A fighting robot's head turns 60° each way on its neck servo and shines a light through a visor; this part is the hollow lower head that carries it all. With the horn's upper face as datum (y back, z up), the 12 mm horn has M2 threads at x ±4.3 and a screw head in its middle, and the servo case begins at z −3.5; a 5 mm LED points forward on the line x 0, z 10.6, its flange's rear face at y −3.5 and its two leads leaving to the rear, and a lens of 23.4 × 7.6 × 2 mm stands in front with its face at y −14.5. A separate crown, 26.8 × 26.5 mm, sits on top at z 15 with two 2 mm thread-forming screws at x ±4.6, y −9.8; the head takes knocks in falls, and the team buys two robots a year.

For two heads a year a mould is out of the question, and the tapered jaw, thin walls and inner bosses would be slow to mill. Resin printing makes them in one piece, and paint gives the colour.

The shell has 1.4 mm walls and is open at the top, so LED, lens and horn screws all go in from above before the crown closes it.

- **Neck:** a 12.4 mm recess underneath drops over the horn and centres the head. The 1.5 mm floor takes two M2 screws. The jaw ends at z −2.5, 1 mm above the servo.
- **Lens:** it slides down between the front wall's lip and the crown's bosses, with 0.4 mm of play in width and 0.5 mm in thickness, and the crown keeps it there without glue.
- **LED:** it is glued into a 5.1 mm hole in a 1.8 mm cross wall, as nothing stands behind its flange, and a 4 mm hole at the rear lets its leads out. The crown's bosses stand only 5 mm apart in front of that wall, which by itself would leave the 5 mm LED no play, so the 5.1 mm hole runs on between them to their front, 7.6 mm deep in all.
- **Crown:** two bosses grow from the cross wall, with 1.6 mm pilot holes for the screws.

The model, in FreeCAD:

```python
"""Head shell."""

import math
import FreeCAD as App
import Part
from FreeCAD import Vector

M2 = 2
TAP_DRILL = {M2: 1.6}
CLEAR = 2.2


def polar(r, angle, about=(0, 0)):
    return (about[0] + r * math.cos(math.radians(angle)), about[1] + r * math.sin(math.radians(angle)))


def grid(xs, ys):
    return [(x, y) for x in xs for y in ys]


def pair(half, middle=0):
    return (middle - half, middle + half)


MICRO_HORN_D = 12
HORN_Z = 3.5
MICRO_R = 4.3
MICRO_HOLES = [polar(MICRO_R, a) for a in (0, 180, 90, 270)]
HORN_SCREW_PASS = 4.8
HEAD_HALF, HEAD_Y, HEAD_WALL = 13.4, (-15.5, 11), 1.4
JAW = [(-2.5, 15, 17, 5), (0, 16.5, 20, 5), (4.2, 19.5, 24, 4), (5.8, 2 * HEAD_HALF, HEAD_Y[1] - HEAD_Y[0], 2)]  # z, width, depth, corner
VISOR_TOP, HEAD_FLOOR = 15, 1.5
CROWN_SCREWS = grid(pair(4.6), [-9.8])
LENS = (23.4, 7.6, 2)
LENS_Z = 10.6
LED_Y, LED_WALL = -3.5, 1.8
Y = Vector(0, 1, 0)
Z = Vector(0, 0, 1)


def block(x0, x1, y0, y1, z0, z1):
    """A box between these limits."""
    return Part.makeBox(x1 - x0, y1 - y0, z1 - z0, Vector(x0, y0, z0))


def drill(d, depth, way, *points):
    """Blind holes that start at the points and run along way."""
    return [Part.makeCylinder(d / 2, depth, Vector(*p), way) for p in points]


HEAD_MIDDLE = sum(HEAD_Y) / 2
LENS_Y = HEAD_Y[0] + 1  # the lens's face


def rounded_rectangle(width, depth, corner, y, z):
    """A wire around (0, y, z)."""
    u, v = width / 2 - corner, depth / 2 - corner
    arcs = [
        Part.makeCircle(corner, Vector(cx, y + cy, z), Z, a, a + 90)
        for cx, cy, a in ((u, v, 0), (-u, v, 90), (-u, -v, 180), (u, -v, 270))
    ]
    edges = []
    for arc, following in zip(arcs, arcs[1:] + arcs[:1]):
        side = Part.makeLine(arc.valueAt(arc.LastParameter), following.valueAt(following.FirstParameter))
        edges += [arc, side]
    return Part.Wire(edges)


def head_rings(rows, wall=0):
    """Rounded rectangles (z, width, depth, corner); the narrow ones draw back to the neck's axis."""
    rings = []
    for z, width, depth, corner in rows:
        y = HEAD_MIDDLE * (depth / (HEAD_Y[1] - HEAD_Y[0])) ** 2
        rings.append(rounded_rectangle(width - 2 * wall, depth - 2 * wall, max(corner - wall, 0.5), y, z))
    return rings


cheek = (VISOR_TOP, *JAW[-1][1:])
room = [(HEAD_FLOOR, *JAW[1][1:]), (JAW[2][0] + 1.2, *JAW[2][1:]), (JAW[3][0] + 1.2, *JAW[3][1:]), cheek]
lens_low = LENS_Z - LENS[1] / 2

head = Part.makeLoft(head_rings([*JAW, cheek]), True, True)
head = head.cut(Part.makeLoft(head_rings(room, HEAD_WALL), True, True))

# the lamp's wall and the crown's bosses
inside = [block(0.5 - HEAD_HALF, HEAD_HALF - 0.5, LED_Y - 1 - LED_WALL, LED_Y - 1, JAW[3][0], VISOR_TOP)]
for x, y in CROWN_SCREWS:
    inside.append(block(x - 2.1, x + 2.1, y - 2.3, LED_Y - 2, JAW[3][0], VISOR_TOP))
head = head.multiFuse(inside).removeSplitter()

cuts = [
    # the lens slides down into this slot
    block(*pair(LENS[0] / 2 + 0.2), LENS_Y - 0.1, LENS_Y + LENS[2] + 0.3, lens_low, lens_low + VISOR_TOP),
    block(*pair(LENS[0] / 2 - 0.8), LENS_Y - 2, LENS_Y, lens_low + 0.4, VISOR_TOP),
]
cuts += drill(5.1, LED_Y - 1 - (CROWN_SCREWS[0][1] - 2.3), -Y, (0, LED_Y - 1, LENS_Z))  # through the wall and on between the bosses
cuts += drill(4, 2 * HEAD_WALL, -Y, (5, HEAD_Y[1] + 0.5, LENS_Z))  # for the lamp's leads
cuts += drill(MICRO_HORN_D + 0.4, HORN_Z, -Z, (0, 0, 0))
cuts += drill(HORN_SCREW_PASS + 0.2, HEAD_FLOOR, Z, (0, 0, 0))
cuts += drill(CLEAR, HEAD_FLOOR, Z, *[(x, y, 0) for x, y in MICRO_HOLES[:2]])
cuts += drill(TAP_DRILL[M2], VISOR_TOP - JAW[3][0], -Z, *[(x, y, VISOR_TOP) for x, y in CROWN_SCREWS])
for tool in cuts:
    head = head.cut(tool)

result = head.removeSplitter()
Part.show(result)
```
